I'd like a removable block that heats at least ten 16 x 100 mm glass tubes in a dry bench heater. Bores should be 16.6 to 16.7 mm, and no more than 55 mm of a tube may stand above the block, so that hands clear the glass when lifting.

It rests loose on a flat heated plate, in its half of a well: 76.5 x 97 mm. The plate brings it 150 W, which also has to warm 0.3 kg of aluminium in the plate. From 20 to 100 °C may take 12 minutes; the top setting is 130 °C.

A lifter with 10 mm of M8 x 1 thread screws in from above, at most 31 mm off centre, and may pull 50 N. The same hole takes a 6 mm glass thermometer. Tubes are pressed home with 100 N in all. Users wash the block and wipe it with ethanol. Quantity: 1,500 a year.

Heat has to come up from the plate and reach every tube, so the block is solid 6061-T6, 75 x 95 x 50 mm, with a flat underside. It is cut from bar, faced, drilled and tapped, then anodised against washing.

Twelve wells fit in a 3 x 4 grid at 22 mm pitch, with 5.3 mm of metal between them. A 16.67 mm stock drill falls within the bore limits. The wells are 47 mm deep to the drill's point, which leaves a 3 mm floor and about 53 mm of tube above. Chamfered mouths guide the glass in.

Drilled, the block weighs about 0.64 kg. With the plate's share, 0.94 kg x 0.9 kJ/kgK x 80 K / 150 W = 7.5 minutes before losses.

A lifter hole at the centre would break into two wells. It sits among four wells instead, 25 mm off centre, with 3.2 mm of metal round the thread. The thread is 14 mm deep; its 7 mm core goes down 40 mm and takes the thermometer.

CAD program (OpenSCAD, mm):

```openscad
// Large-well block.

$fn = 96;
eps = 0.01;

BLOCK = [75, 95, 50];
BLOCK_R = 1;
LEAD_IN = 0.5;

WELL_D = 16.67;  // 16x100 hole; the nearest stock drill in place of 16.6
WELL_DEPTH = 47;
WELL_PITCH = 22;
WELL_COUNT = [3, 4];
LIFT = [-11, 22];

LIFT_THREAD = 8;  // M8 x 1; its 7 mm core takes a glass thermometer
LIFT_PITCH = 1;
LIFT_TAPPED = 14;
LIFT_DEPTH = 40;


// The top lies on z = 0.
module block(d, depth, pitch, count, lift) {
    difference() {
        blank();
        for (i = [0 : count.x - 1], j = [0 : count.y - 1])
            translate([(i - (count.x - 1) / 2) * pitch, (j - (count.y - 1) / 2) * pitch, 0])
                drilled(d, depth - point(d), d + 2 * LEAD_IN);
        translate(lift)
            tapped(LIFT_THREAD, LIFT_PITCH, LIFT_TAPPED, LIFT_DEPTH);
    }
}

// The block with rounded corners and chamfered top and bottom edges.
module blank() {
    hull()
        for (x = [-1, 1], y = [-1, 1])
            translate([x * (BLOCK.x / 2 - BLOCK_R), y * (BLOCK.y / 2 - BLOCK_R), -BLOCK.z]) {
                cylinder(h = BLOCK.z, r = BLOCK_R - LEAD_IN);
                translate([0, 0, LEAD_IN])
                    cylinder(h = BLOCK.z - 2 * LEAD_IN, r = BLOCK_R);
            }
}

// The length of a 140 degree drill's point.
function point(d) = d / 2 / tan(70);

// A drilled hole with a countersunk mouth, down from z = 0.
module drilled(d, depth, mouth) {
    rotate_extrude()
        polygon([
            [0, eps],
            [0, -depth - point(d)],
            [d / 2, -depth],
            [d / 2, (d - mouth) / 2],
            [mouth / 2, 0],
            [mouth / 2, eps]
        ]);
}

module tapped(d, pitch, thread, depth) {
    drilled(d - pitch, depth, d + 0.6);
    translate([0, 0, -thread])
        cylinder(h = thread, r = d / 2);
}

block(WELL_D, WELL_DEPTH, WELL_PITCH, WELL_COUNT, LIFT);
```
